- Job: closes the top of a kiosk robot's frame and carries its turning neck. 60 a year, indoors.
- Datum: the robot's vertical axis; x to the rear, y to the right, mm.
- Below: two 40 mm square pillars at (30, ±100), each with an M8 thread in its end.
- On top: neck housing at (71, 0), 76 mm flange, four M4 threads on a 64 mm circle at 45°. Its lower bearing (42 mm outside, inner ring 33.5 mm) ends flush with the flange and needs a stop for its outer ring.
- On top: two 16 mm posts at (24, ±62) with M4 threads; two shell brackets at ±22°, M4 screws at radii 156.7 and 168.7.
- Below: belt motor bracket, M4 screws at (130.4 and 150.4, ±41); rubber stops, M4 at (63.1, ±45.3).
- M5 x 0.5 sensor at (25, 0); cables pass at (85, 105).
- Room: rear skin at radius 186; the front shell closes up to x = 0.
- Load: 50 N sideways, 153 mm above.

Everything here is a pattern of holes in one plane, so a flat laser-cut plate does it; the small and threaded holes follow in a jig. I choose 4.76 mm aluminium 5052. An M4 thread gets nearly seven turns in it, so brackets, stops and motor need no nuts in a closed body.

The head's push gives 50 x 153 = 7.7 N m. Over the 130 mm or so that the neck's hole leaves between front and rear edge, that is 6 x 7,700/(130 x 4.76²) = 16 MPa.

The neck's hole is 39 mm: it clears the 33.5 mm inner ring, and its edge holds the 42 mm outer ring. The rim's radius of 178 mm leaves 8 mm to the rear skin. The front is cut straight at x = 8, just ahead of the pillars and behind the front shell's edge. A 20 mm hole takes the cables.

CAD program (CadQuery, mm):

```python
"""Top plate."""

import math
import cadquery as cq


def sin(degrees):
    return math.sin(math.radians(degrees))


def cos(degrees):
    return math.cos(math.radians(degrees))


PLATE = 4.76
CLEAR = {2.5: 2.9, 3: 3.4, 4: 4.5, 5: 5.5, 6: 6.6, 8: 9, 12: 13}
SENSOR_THREAD = (5, 0.5)
SIDES = (-1, 1)  # left, right
WALL = 3
BODY_R = 189
SHOULDER_POSTS = [(24, -62), (24, 62)]
NECK_X = 71
PAN_STOP = 65
HOUSING_SCREW_R = 32
HOUSING_LIP = 39
VANE_FINGER = (52, 12)
BUFFER_R = 46
BUFFER_D = 12
BUFFER_ANGLE = PAN_STOP + math.degrees(math.asin((VANE_FINGER[1] + BUFFER_D) / 2 / BUFFER_R))
BELT_SPAN = 69.4
PAN_BRACKET_SCREW = 41
PILLAR, PILLAR_X, PILLAR_Y = 40, 30, 100
TOP_R = 178
BRACKET_W = 20
BRACKET_HOLES = (17, 29)
TOP_BRACKETS = (-22, 22)
TOP_WAY_D = 20


def polar(r, angle, x=0):
    """The point at this radius and angle about (x, 0)."""
    return (x + r * cos(angle), r * sin(angle))


def chord(r, width):
    """How far from the axis a flat of this width lies inside a round wall."""
    return math.sqrt(r ** 2 - (width / 2) ** 2)


PAN_MOTOR_X = NECK_X + BELT_SPAN
BRACKET_SCREWS = [
    polar(chord(BODY_R - WALL, BRACKET_W) - x, a) for a in TOP_BRACKETS for x in BRACKET_HOLES
]
TOP_WAY = (85, 105)
BUFFERS = [polar(BUFFER_R, 180 + s * BUFFER_ANGLE, NECK_X) for s in SIDES]
HOME_SEAT = (NECK_X - BUFFER_R, 0)
PAN_BRACKET_SCREWS = [(PAN_MOTOR_X + x, s * PAN_BRACKET_SCREW) for x in (-10, 10) for s in SIDES]
HOUSING_SCREWS = [polar(HOUSING_SCREW_R, 45 + k * 90, NECK_X) for k in range(4)]

BACK_X = PILLAR_X - PILLAR / 2 - 2
HALF_W = (2 * PILLAR_Y + PILLAR + 50) / 2
ARC_X = math.sqrt(TOP_R ** 2 - HALF_W ** 2)

plate = (
    cq.Workplane("XY")
    .moveTo(BACK_X, -HALF_W)
    .lineTo(ARC_X, -HALF_W)
    .threePointArc((TOP_R, 0), (ARC_X, HALF_W))
    .lineTo(BACK_X, HALF_W)
    .close()
    .extrude(PLATE)
    .edges("|Z")
    .fillet(10)
)

plate = (
    plate.faces(">Z")
    .workplane(origin=(0, 0, 0))
    .pushPoints([TOP_WAY])
    .hole(TOP_WAY_D)
    .pushPoints([(NECK_X, 0)])
    .hole(HOUSING_LIP)
    .pushPoints([(PILLAR_X, s * PILLAR_Y) for s in SIDES])
    .hole(CLEAR[8])
    .pushPoints(HOUSING_SCREWS + SHOULDER_POSTS)
    .hole(CLEAR[4])
    .pushPoints(BUFFERS + PAN_BRACKET_SCREWS + BRACKET_SCREWS)
    .hole(4)
    .pushPoints([HOME_SEAT])
    .hole(SENSOR_THREAD[0])
)

result = plate
```
